We need the armour for the front face of an eight-sided combat robot. Measure from the floor under the middle of the face, with x to the right as seen from in front.

The face is 287.5 mm wide between the octagon's corners and must be covered from 30 to 200 mm high. The frame offers M6 threads at x ±123.7, at heights 71 and 157. Two upright steel ribs, 4 mm thick, are welded to the frame at x ±75, with the beads dressed flush under the panel, and stick out forwards from 30 up to 126.7 mm. A steel bar is welded between them, about 70 mm in front of the face. They carry a wedge, which is fitted later. The radio's aerial ends behind the panel at x −25, and a plastic plug with a 24 mm neck sits in front of it at height 168.

Expect knocks and scrapes. The panel comes off for repairs with the ribs in place. Just one is wanted.

The ribs decide how this panel goes on. Closed slots would have to be threaded over them from the front, where the bar between the ribs blocks the way, so I leave the slots open at the bottom edge and the panel drops down from above. They are 5 mm wide, half a millimetre clear on each side, and end at 128 mm, just over the ribs.

The sheet is 3 mm 6061-T6, laser-cut and painted: light, and quick to cut again after a bad bout. It is 286.3 mm wide, which leaves 0.6 mm at each corner so that it doesn't bind on its neighbours. Four 6.6 mm holes take the M6 screws.

Aluminium would shut the radio in, so a 24.2 mm hole at x −25, height 168, takes the plastic plug and lets the signal out. It lies well above the ribs and the wedge.

The model, in CadQuery:

```python
"""Front panel."""

import math
import cadquery as cq

BASE_AF = 700  # across the flats of the octagon
BASE_BOTTOM = 30
BASE_TOP = 200
ARMOUR_T = 3
COVER_T = 2
TUBE = 25
MITRE = 22.5
TAN_MITRE = math.tan(math.radians(MITRE))
RING_OUT = BASE_AF / 2 - ARMOUR_T
RAIL_TOP = BASE_BOTTOM + TUBE
COVER_Z = BASE_TOP - COVER_T
POST_H = COVER_Z - TUBE - RAIL_TOP
POST_Z = RAIL_TOP + POST_H / 2
ARMOUR_SCREW_INSET, ARMOUR_SCREW_PITCH = 20, 86
ARMOUR_SCREWS = [(i * (RING_OUT * TAN_MITRE - ARMOUR_SCREW_INSET), POST_Z + j * ARMOUR_SCREW_PITCH / 2) for i in (-1, 1) for j in (-1, 1)]
WINDOW_AT = (-25, 168)
WINDOW_HOLE = 24
WEDGE_ANGLE = 22
WEDGE_TOP = (-352, 129)  # the wedge's upper edge: y from the robot's middle, negative toward the front, and height above the floor
WEDGE_T = 4
RIB_X = 75
BRACKET_T = 4  # the ribs
CLEAR = {3: 3.4, 4: 4.5, 5: 5.5, 6: 6.6, 8: 9, 10: 11, 12: 13, 16: 17.5}


def under_wedge(y):
    """Height of the wedge's underside; y counts from the robot's middle, as in WEDGE_TOP."""
    slope = math.radians(WEDGE_ANGLE)
    return WEDGE_TOP[1] + (y - WEDGE_TOP[0]) * math.tan(slope) - WEDGE_T / math.cos(slope)


def armour_blank():
    """A panel's outline and screw holes; y is the height above the floor."""
    return (
        cq.Workplane("XY")
        .pushPoints([(0, (BASE_BOTTOM + BASE_TOP) / 2)])
        .rect(2 * RING_OUT * TAN_MITRE - 1.2, BASE_TOP - BASE_BOTTOM)
        .pushPoints(ARMOUR_SCREWS)
        .circle(CLEAR[6] / 2)
        .extrude(ARMOUR_T)
    )


result = (
    armour_blank()
    .cut(
        cq.Workplane("XY")
        .pushPoints([(-RIB_X, 0), (RIB_X, 0)])
        .rect(BRACKET_T + 1, 2 * math.ceil(under_wedge(-RING_OUT) + 0.5))
        .extrude(ARMOUR_T)
    )
    .cut(
        cq.Workplane("XY")
        .pushPoints([WINDOW_AT])
        .circle(WINDOW_HOLE / 2 + 0.1)
        .extrude(ARMOUR_T)
    )
)
```
